- Seals the push-on lid of a cleaning robot's water tank. There is one on each of two tanks, and it should stay on the lid when that is lifted.
- Lid: a round plug 122 mm across, under a flat rim of 148 mm.
- Dirty-water tank: the lid rests on a flat plastic rim of 124 mm inside and 146 mm outside. Suction of up to 10 kPa draws it down.
- Clean-water tank: the flat land runs from 130 to 144 mm. Only the lid's weight presses, and it has to stop splashes.
- Water with neutral detergent; opened daily by hand.
- Two per robot, so 2,000 a year.

Little force is available, so the gasket must be soft. On the dirty-water tank 10 kPa over a 124 mm opening pulls with 121 N, which is only 26 kPa on the rim. Solid rubber would hardly give at that and would leak over any unevenness in a moulded rim. Closed-cell foam gives, and takes up no water.

A flat ring cut on a steel-rule die is all it needs. The bore is 120 mm, 2 mm under the lid's plug, so the ring grips it and comes away with the lid. The outside is cut at 146 mm and grows to nearly 148 mm as the ring is stretched over the plug: it covers both lands and ends about flush with the lid's edge. It is 3 mm thick.

CAD program (CadQuery, mm):

```python
"""Tank gasket."""

import cadquery as cq

MOUTH_D = 130
GASKET, GASKET_T = (MOUTH_D + 16, MOUTH_D - 10), 3


def tube(d, bore, length):
    return cq.Workplane("XY").circle(d / 2).circle(bore / 2).extrude(length)


result = tube(*GASKET, GASKET_T)
```
